Behind each removable side door of a delivery robot, wheel spray can rise between the door and the edge of the electronics deck. A foam strip is to close that gap, and this part carries the strip on the door. Distances are outward from the robot's centre plane, lengths from the door's middle, heights from the floor.

- Door: flat inner face at 248.2 mm.
- Deck: straight edge at 220 mm, from height 223 to 227.
- Foam: 10 mm wide, 6 mm thick, cut to length, working at 4 mm.
- Magnet blocks on the body begin 142 mm either side of the middle.
- Splash plates below end at height 215.
- Load: the foam's light pressure.
- Wet and gritty; water mustn't stay in it.
- One a door, 120 a year.

The foam works at 4 mm, so its seat must stand 224 mm out, 4 mm from the deck's edge. With 0.1 mm for glue at the door, the ledge is 24.1 mm deep.

It is 10 mm high, as wide as the foam, and centred on the deck's edge, so the seal overlaps the 4 mm plate by 3 mm above and below. That also leaves 5 mm over the splash plates. A length of 276 mm ends 4 mm short of the magnet blocks on each side.

Solid, it would be needless weight on a door that is lifted off by hand. It is a box with 2 mm walls and closed ends, open underneath, so water runs out. PA12 sintered from powder needs no mould for 120 pieces.

The model, in CadQuery:

```python
"""Door ledge. Closes the gap between door and deck against spray."""

import cadquery as cq

DECK_Z0 = 223
DECK_T = 4
DECK_WAIST = (192, 220)
GLUE = 0.1
DOOR_T = 3.3
DOOR_Y = 251.5
DOOR_SEAL = (276, 10, 6)
SEAL_GAP = 4
LEDGE_T = 2

DOOR_INSIDE, LEDGE_Y, LEDGE_Z = DOOR_T + GLUE - DOOR_Y, -DECK_WAIST[1] - SEAL_GAP, DECK_Z0 + DECK_T / 2

length, height, _ = DOOR_SEAL
ledge = (
    cq.Workplane("XY", origin=(0, (DOOR_INSIDE + LEDGE_Y) / 2, LEDGE_Z))
    .box(length, LEDGE_Y - DOOR_INSIDE, height)
    .faces("<Z")
    .shell(-LEDGE_T)
)

result = ledge
```
